Inside a toy robot's head, something must keep the light of two 3 mm lamps in their own eyes, space the circuit board from the face, and back up the push button; y runs backward and z up from the middle of the head. Two 3.9 mm posts on the face end at y -11.7, at x 0 and z 13 and -4, and 2 mm screws pass through the board, whose front lies at y -4.5, into them. The lamps sit at x ±9.8, z 3.9, their flanges ending at y -10.5, and shine on lenses spanning x 5.2 to 14.9 and z -3.8 to 16.1 on each side, whose backs curve from about y -22 near the nose to -17 outside. The button pushes the board forward with up to 20 N at z 21.1, a microphone fills the space below z -9.5, and 200,000 sets are built a year.

One moulding does all three jobs. White ABS reflects the light forward and is stiff enough for the button.

A plate 1.2 mm thick lies on the posts. Two tubes, 4.8 mm across at the root, carry the board, and the screws run through them. Each lamp pokes through a 3.2 mm hole into a cup shaped like its lens. The rim follows the lens's curved back at 0.05 mm, so little light leaks sideways and the lens is backed. The cup's walls thin from about 1.3 mm at the base to about 1 mm at the rim, which gives draft inside and out.

The button acts 8.1 mm above the nearest post. A rib 1.2 mm thick reaches up to it and, with the plate, is 7.2 mm deep: 20 x 8.1 / 10.4 mm³ = 16 MPa, well below ABS's 40 MPa. Without the rib the thin board would take that bending alone.

CAD program (build123d, mm):

```python
"""LED holder. Two cups that keep each lamp's light in its eye, two spacers for the board and a rib behind its switch."""

import math
from functools import cache
from build123d import *

DRAFT = 1.0
PIN_DRAFT = 0.6
FIT = 0.2  # play across a pivot, dowel or seat
SCREW_HOLE_D = 2.2
BOSS_D = 4.4
HEAD_HALF_W, SIDE_LEAN, SIDE_R = 18.8, 5.5, 12
HEAD_REACH = {"top": (27, 1.9), "chin": (21.1, 2.5), "face": (25.4, 2.45), "back": (22, 2.9)}  # from the ear axis, and how full it runs to the sides
HEAD_FULL = {(-1, 1): 2.3, (-1, -1): 2.4, (1, 1): 2.15, (1, -1): 2.2}  # of each quarter of the profile: 2 is an ellipse
CROWN_Y, NOSE_Z, NAPE_Z = -6.2, -1.4, 3
LENS = [(6.3, 14.0), (7.3, 16.1), (9.8, 16.0), (12.7, 14.2), (14.4, 11.3), (14.9, 6.3), (14.3, 0.9), (12.5, -2.4), (9.8, -3.8), (6.9, -3.3), (5.4, -1.8), (5.2, 0.7), (5.8, 7.1)]
LENS_BACK = 2.9
BOARD_Y = -4.5
BOARD_SCREWS = [(0, 13), (0, -4)]
SWITCH_Z = 21.1
HOLDER_Y, HOLDER_T, CUP_WALL, CUP_GAP = -11.7, 1.2, 1.0, 0.05
LED_AT = (9.8, 3.9)
LED_D = 3


def tan(degrees):
    return math.tan(math.radians(degrees))


def way(degrees):
    return math.cos(math.radians(degrees)), math.sin(math.radians(degrees))


def steps(first, last, count):
    return [first + (last - first) * k / (count - 1) for k in range(count)]


def full(degrees, fullness):
    """A point of the unit oval: fullness 2 is a circle, 4 nearly a square."""
    c, s = way(degrees)
    r = (abs(c) ** fullness + abs(s) ** fullness) ** (-1 / fullness)
    return r * c, r * s


def hoop(points):
    return Wire([Edge.make_spline([Vector(p) for p in points], periodic=True, parameters=list(range(len(points) + 1)))])


def smooth(points, grow=0.0, count=36):
    """Even points on the smooth closed outline through (u, v) points, moved outward by grow."""
    line = Edge.make_spline([Vector(*p) for p in points], periodic=True)
    turn = math.copysign(1, sum(a[0] * b[1] - a[1] * b[0] for a, b in zip(points, points[1:] + points[:1])))
    spots = [line.position_at(k / count) + line.tangent_at(k / count).cross(Vector(0, 0, turn * grow)) for k in range(count)]
    return [(p.X, p.Y) for p in spots]


def cornered(points, radius=0.0):
    """A flat face through the points, its corners rounded."""
    face = Face(Wire.make_polygon(points))
    return face.fillet_2d(radius, face.vertices()) if radius else face


def prism(outline, y0, y1, draft=DRAFT, radius=0.0):
    """An outline of (x, z) points, true size at y0 and narrowing by its draft toward y1."""
    face = cornered([(x, y0, z) for x, z in outline], radius)
    if face.normal_at().Y * (y1 - y0) < 0:
        face = cornered([(x, y0, z) for x, z in outline[::-1]], radius)
    return Solid.extrude_taper(face, (0, y1 - y0, 0), draft) if draft else Solid.extrude(face, (0, y1 - y0, 0))


def oblong(half_width, z0, z1, x=0.0):
    return [(x - half_width, z0), (x + half_width, z0), (x + half_width, z1), (x - half_width, z1)]


def pin(start, end, d, draft=0.0):
    """A round pin, d across at its start and widening by its draft."""
    run = Vector(end) - Vector(start)
    plane = Plane(start, z_dir=run)
    plane = Plane(start, x_dir=plane.x_dir * 0.8 + plane.y_dir * 0.6, z_dir=run)
    return Solid.make_cone(d / 2, d / 2 + run.length * tan(draft), run.length, plane) if draft else Solid.make_cylinder(d / 2, run.length, plane)


def pin_y(at, y0, y1, d, draft=0.0):
    return pin((at[0], y0, at[1]), (at[0], y1, at[1]), d, draft)


def mirrored(solids):
    return [*solids, *(s.mirror(Plane.YZ) for s in solids)]


def head_profile(share, proud):
    """How far the head reaches at this share of its half width, and how much of its middle's shape is left there."""
    reach = {k: SIDE_R + (r + proud - SIDE_R) * (1 - abs(share) ** n) ** (1 / n) for k, (r, n) in HEAD_REACH.items()}
    return reach, math.sqrt(1 - share ** 2), CROWN_Y * (1 - share ** 8)


def head_point(share, degrees, proud=0.0):
    """The point of the skin at a share of the half width, so many degrees up from the back."""
    reach, middle, crown = head_profile(share, proud)
    back, up = (1 if v >= 0 else -1 for v in way(degrees))
    c, s = full(degrees, 2 + (HEAD_FULL[back, up] - 2) * middle)
    y0, z0 = crown * (up > 0), (NAPE_Z if back > 0 else NOSE_Z) * middle
    y = y0 + ((reach["back"] if back > 0 else -reach["face"]) - y0) * abs(c)
    z = z0 + ((reach["top"] if up > 0 else -reach["chin"]) - z0) * abs(s)
    return Vector(share * (HEAD_HALF_W + proud + z * tan(SIDE_LEAN)), y, z)


@cache
def head_skin(proud=0.0):
    """The head as one solid, grown or shrunk by proud. Its ends, which the ears replace, stand out a little."""
    shares = [way(t)[1] for t in steps(-90, 90, 25)]
    return Solid.make_loft([hoop([head_point(u, t, proud) + Vector(0.4 * int(u * 1.001), 0, 0) for t in range(-50, 310, 10)]) for u in shares])


def web(at, toward, length, width, y0, y1):
    """A rib along y, from (x, z) so far toward a direction."""
    c, s = way(math.degrees(math.atan2(toward[1], toward[0])))
    return prism([(at[0] + a * c - b * s, at[1] + a * s + b * c) for a, b in oblong(length / 2, -width / 2, width / 2, length / 2)], y0, y1, PIN_DRAFT)


def lens_prism(grow=0.0, shift=0.0, y=(-28, -12), widen=0.45):
    """The outline of the left lens, drawn along y and widening toward the second y."""
    return Solid.make_loft([hoop([(x + shift, at, z) for x, z in smooth(LENS, grow + more)]) for at, more in zip(y, (-widen * 0.4, widen * 0.6))], True)


back, reach = HOLDER_Y + HOLDER_T, SWITCH_Z - BOARD_SCREWS[0][1]
with BuildPart() as cup:
    add(lens_prism(-0.1, -0.2, (back, -26), -0.3))
    add(lens_prism(-0.1 - CUP_WALL - 0.1, -0.2, (HOLDER_Y, -27), 0.3), mode=Mode.SUBTRACT)
    add(head_skin(-LENS_BACK - CUP_GAP), mode=Mode.INTERSECT)
with BuildPart() as holder:
    add(mirrored([cup.part.solid()]))
    with BuildSketch(Plane.XZ.offset(-back)):
        with Locations((0, sum(z for _, z in BOARD_SCREWS) / 2)):
            RectangleRounded(6, abs(BOARD_SCREWS[0][1] - BOARD_SCREWS[1][1]) + 6, 2.5)
            Rectangle(12.2, 9)
        with Locations(BOARD_SCREWS[0]):
            Rectangle(2 * HOLDER_T, reach + 0.6, align=(Align.CENTER, Align.MIN))
    extrude(amount=HOLDER_T)
    add([pin_y(at, HOLDER_Y + 0.5, BOARD_Y, BOSS_D + 0.4, -DRAFT) for at in BOARD_SCREWS] + [web(BOARD_SCREWS[0], (0, 1), reach, HOLDER_T, HOLDER_Y + 0.5, BOARD_Y)])
    add([pin_y(at, BOARD_Y + 1, HOLDER_Y - 1, SCREW_HOLE_D + 0.2, -PIN_DRAFT) for at in BOARD_SCREWS], mode=Mode.SUBTRACT)
    add([pin_y((side * LED_AT[0], LED_AT[1]), back + 1, HOLDER_Y - 1, LED_D + FIT) for side in (1, -1)], mode=Mode.SUBTRACT)

result = holder.part
```
